Design the cover over a servo motor's encoder; it also carries both cable connectors. Datum: the motor housing's rear face, depths rearward.
- Housing: M4 threads on a 60 mm square.
- Bearing shield to be enclosed: 67.8 mm across flats, 72.8 mm across diagonals, 8 mm thick, with 3 mm high screw heads behind it reaching 33.65 mm to either side. A 1.5 mm O-ring is stretched round its edge.
- Encoder: 56 mm across, ending at 53 mm; plugs behind it.
- Two connectors on top at 69 mm, 15.5 mm to each side. Each has a 25 mm square foot, M2.5 screws on a 20 mm square reaching 3.4 mm in, a 16 mm wiring hole and a 1.5 mm O-ring, 22 mm outside.
- Flat lid at the rear, opened for plugging: four M3 screws, 34 mm sideways and 24 mm up or down; 1.5 mm sponge gasket.
- Room: 85 mm square, 100 mm long. Dust, splashes.
- 1,500 a year.

A tube with the same section from end to end is an extrusion: aluminium 6063-T6, 88 mm a piece, about 132 m a year. The die is affordable and the walls need no draft.

The walls are 4 mm. Each corner has a 5.5 mm channel for a long M4 screw, with 0.75 mm a side for the profile's scatter. A pad thickens the top to 6.5 mm in the middle, where the inner connector screws sit; their drilled holes end 5.4 mm down and stay blind, so no water follows the threads.

Milling adds what extrusion can't hold. The mouth is opened by 0.5 mm a side for 12 mm, which gives 0.1 mm play on the shield and clears its screw heads. A rebate 1.15 mm deep squeezes the O-ring by 23% while metal meets metal. The connector O-rings get the same depth. At the rear, a 1 mm recess takes the gasket inside all the screws.

CAD program (build123d, mm):

```python
"""Rear cover. z = 0 is the housing's rear face, depths run toward -Z, and Y is up.

CONNECTOR_X, HOUSING_X and SEAM_X are stations along the shaft, negative rearward from the motor's flange face, which lies 102 mm ahead of z = 0.
"""

import math
from build123d import *

BODY = 75
BODY_CHAMFER = 8
BODY_EDGE_R = 0.5
FLANGE_T = 10.5
HOUSING_L = 91.5
COVER_L = 88
SEAM_BREAK = 0.25
HEAD_BORE_D = 7.5
PITCH = {2.5: 0.45, 3: 0.5, 4: 0.7, 5: 0.8}
DRILL_POINT = 140
ORING_GROOVE_W = 2
ORING_GROOVE_DEPTH = 1.15
SHIELD_PLAY = 0.1
COVER_WALL, CAVITY_DIAGONAL, CAVITY_R, PAD_W, PAD_WALL = 4, 36, 5, 18, 6.5
MOUTH_STOCK, MOUTH_DEPTH = 0.5, 12  # milled out of the cavity for the shield
COVER_SCREW_PITCH, COVER_HEAD_DEPTH, CHANNEL_D = 60, 5.5, 5.5  # 0.75 a side round the screws, for the extrusion's scatter
LID_SCREW_AT = (34, 24)
GASKET_SEAT = (36, 37.8, 6.5)  # half width, diagonal, corner radius; all screws lie outside it
GASKET_DEPTH = 1
WIRE_HOLE_D, FOOT_SEAL_D = 16, 22
CONNECTOR_X, CONNECTOR_Y = -171, 15.5
FOOT_SCREW = 2.5
FOOT_SCREW_PITCH = 20
HOUSING_X = -FLANGE_T
SEAM_X = HOUSING_X - HOUSING_L


def four_mirrored(x, y):
    return [(x, y), (-x, y), (-x, -y), (x, -y)]


COVER_SCREWS = four_mirrored(COVER_SCREW_PITCH / 2, COVER_SCREW_PITCH / 2)
LID_SCREWS = four_mirrored(*LID_SCREW_AT)
FOOT_SCREWS = four_mirrored(FOOT_SCREW_PITCH / 2, FOOT_SCREW_PITCH / 2)
CONNECTOR_SIDES = (-CONNECTOR_Y, CONNECTOR_Y)  # power, feedback
LID_SCREW_HOLE = (3, 8, 10)
FOOT_SCREW_HOLE = (FOOT_SCREW, 4.2, 5)  # blind, so that no water follows the thread


def chamfered(corners):
    """A chain of (r, z) corners; a third number chamfers that corner."""
    points = []
    for before, corner, after in zip([corners[-1], *corners], corners, [*corners[1:], corners[0]]):
        if len(corner) == 2:
            points.append(corner)
            continue
        for other in (before, after):
            share = corner[2] / math.dist(corner[:2], other[:2])
            points.append(tuple(c + (o - c) * share for c, o in zip(corner[:2], other)))
    return points


def half_section(corners):
    """The sketch that is revolved about Z."""
    with BuildSketch(Plane.XZ) as sketch:
        with BuildLine():
            Polyline(chamfered(corners), close=True)
        make_face()
    return sketch.sketch


def octagon(half, diagonal):
    """Corners of a square with its corners cut off; both sizes are from the axis to a flat."""
    short = diagonal * math.sqrt(2) - half
    return [(half, -short), (half, short), (short, half), (-short, half), (-half, short), (-half, -short), (-short, -half), (short, -half)]


def rounded_octagon(half, diagonal, radius):
    with BuildSketch() as sketch:
        Polygon(*octagon(half, diagonal), align=None)
        fillet(sketch.vertices(), radius)
    return sketch.sketch


BODY_OUTLINE = (BODY / 2, (BODY - BODY_CHAMFER) / math.sqrt(2), BODY_EDGE_R)


def cavity_outline(offset=0):
    """The cover's cavity, grown by an offset: half width, diagonal, corner radius."""
    return BODY / 2 - COVER_WALL + offset, CAVITY_DIAGONAL + offset, CAVITY_R + offset


def point_length(d):
    return d / 2 / math.tan(math.radians(DRILL_POINT / 2))


def tapped_hole(thread, tap_depth, drill_depth):
    """The room of a blind tapped hole, from z = 0 downward."""
    core = thread - PITCH[thread]
    with BuildPart() as hole:
        revolve(half_section([(0, 0), (thread / 2, 0), (thread / 2, -tap_depth), (core / 2, -tap_depth), (core / 2, -drill_depth),
                              (0, -drill_depth - point_length(core))]), Axis.Z)
    return hole.part


def from_behind(points, z):
    """Places for holes that enter a rear face."""
    return [Location((x, y, z), (180, 0, 0)) for x, y in points]


COLLAR_OFFSET = MOUTH_STOCK - SHIELD_PLAY


def cover_section():
    """The extrusion: even walls, a screw channel in each corner and a pad under the connectors."""
    outside, cavity = rounded_octagon(*BODY_OUTLINE), rounded_octagon(*cavity_outline())
    with BuildSketch() as pad:
        with Locations((0, BODY / 2 - PAD_WALL)):
            Trapezoid(PAD_W + 2 * PAD_WALL, PAD_WALL, 45, rotation=180, align=(Align.CENTER, Align.MAX))
        fillet(pad.vertices().group_by(Axis.Y)[0], COVER_WALL)
    with BuildSketch() as section:
        add(outside)
        add(cavity, mode=Mode.SUBTRACT)
        add(pad.sketch)
        with Locations(*COVER_SCREWS):
            Circle(CHANNEL_D / 2, mode=Mode.SUBTRACT)
    return section.sketch


REBATE_OFFSET = COLLAR_OFFSET + ORING_GROOVE_W
COVER_TOP = Plane(origin=(0, BODY / 2, CONNECTOR_X - SEAM_X), x_dir=(1, 0, 0), z_dir=(0, 1, 0))
FOOT_HOLES = [(side + y, x) for side in CONNECTOR_SIDES for x, y in FOOT_SCREWS]

with BuildPart() as cover:
    extrude(cover_section(), -COVER_L)
    chamfer([edge for face in cover.faces().filter_by(Plane.XY) for edge in face.outer_wire().edges()], SEAM_BREAK)
    extrude(rounded_octagon(*cavity_outline(MOUTH_STOCK)), -MOUTH_DEPTH, mode=Mode.SUBTRACT)
    extrude(rounded_octagon(*cavity_outline(REBATE_OFFSET)), -ORING_GROOVE_DEPTH, mode=Mode.SUBTRACT)  # for the O-ring round the shield
    extrude(Plane.XY.offset(-COVER_L) * rounded_octagon(*GASKET_SEAT), GASKET_DEPTH, mode=Mode.SUBTRACT)
    with Locations(*from_behind(COVER_SCREWS, -COVER_L)):
        Hole(HEAD_BORE_D / 2, COVER_HEAD_DEPTH)
    with Locations(*from_behind(LID_SCREWS, -COVER_L)):
        add(tapped_hole(*LID_SCREW_HOLE), mode=Mode.SUBTRACT)
    with Locations(COVER_TOP):
        with Locations(*[(side, 0) for side in CONNECTOR_SIDES]):
            CounterBoreHole(WIRE_HOLE_D / 2, FOOT_SEAL_D / 2, ORING_GROOVE_DEPTH, 2 * PAD_WALL)
        with Locations(*FOOT_HOLES):
            add(tapped_hole(*FOOT_SCREW_HOLE), mode=Mode.SUBTRACT)

result = cover.part
```
